A crossbar carries the control connectors of a draw-out circuit breaker. It rises 14 with a rod at each side and slides 50 with the breaker. Design the piece that guides each end. Sizes in mm: outward from the product's middle, up from the crossbar's top.

- Crossbar: ends at 211.5, with M4 threads at 184 and 198 on its centre line.
- Rod: 211.8 to 214.3, with a level slot 66 long and 4.2 high, its floor at 0.
- Wall: 214.5 to 217.5, with a level slot from -2 to 5.5. At the front end of travel an upright slot runs from 3 ahead of the centre line to 8.6 behind it. Once raised, the crossbar may slip back 0.6 at most.
- The crossbar is lowered between the finished walls.
- Load: estimated 100 N up or down, perhaps on one side.
- A spring passes 7 above, from 203.5 to 210.5.
- 6,000 a year, for both ends.

The guide has to reach through the rod into the wall, yet the crossbar must drop in between the walls. So it is a separate plate, pushed outward once the crossbar is in place and screwed down from above.

It slides on plated steel at every racking. Phosphor bronze runs on steel without seizing and needs no coating that could wear off. The shape is flat, so it is laser cut from 4 mm sheet, which leaves 0.2 in the rod's slot.

The body is 16 wide: with 50 of travel it fills the 66 slot. Beyond the rod only the rear half goes on, as a toe 8 wide that ends flush with the wall's outer face. In the upright slot the toe stands 0.6 from the rear edge, so the raised crossbar can't wander back.

Lifted on one side alone, the plate bends at the outer screw hole: 100 N x 15 mm / 30.7 mm³ = 49 MPa.

Turned over, it fits the other end.

The part in FreeCAD (millimetres):

```python
"""Crossbar shoe. Slides in the lift rod's head; its toe runs in the gate of the wall."""

import FreeCAD as App
import Part
from FreeCAD import Vector

PLAY = 0.2
SHEET = 3
CRADLE_HALF = 217.5
WALL_X = CRADLE_HALF - SHEET
ROD_T = 2.5
ROD_X = WALL_X - PLAY - ROD_T
SHOE_WIDE = 16
SHOE_T = 4
SHOE_TOE = 8
SHOE_SCREWS = (184, 198)


def outline(*corners):
    """A polygon of corners (u, v)."""
    points = [Vector(u, v, 0) for u, v in corners]
    return Part.Face(Part.makePolygon(points + points[:1]))


def holes(shape, d, *centres):
    drills = [Part.makeCylinder(d / 2, SHOE_T + 2, Vector(x, y, -1)) for x, y in centres]
    return shape.cut(drills)


front, back = -SHOE_WIDE / 2, SHOE_WIDE / 2
heel, end = SHOE_SCREWS[0] - 6, ROD_X + ROD_T

shoe = outline((heel, front), (end, front), (end, back - SHOE_TOE), (CRADLE_HALF, back - SHOE_TOE), (CRADLE_HALF, back), (heel, back)).extrude(Vector(0, 0, SHOE_T))
upright = [e for e in shoe.Edges if e.BoundBox.ZLength > SHOE_T / 2]
shoe = shoe.makeFillet(0.5, upright)
shoe = holes(shoe, 4.5, *[(x, 0) for x in SHOE_SCREWS])

result = shoe
Part.show(result)
```
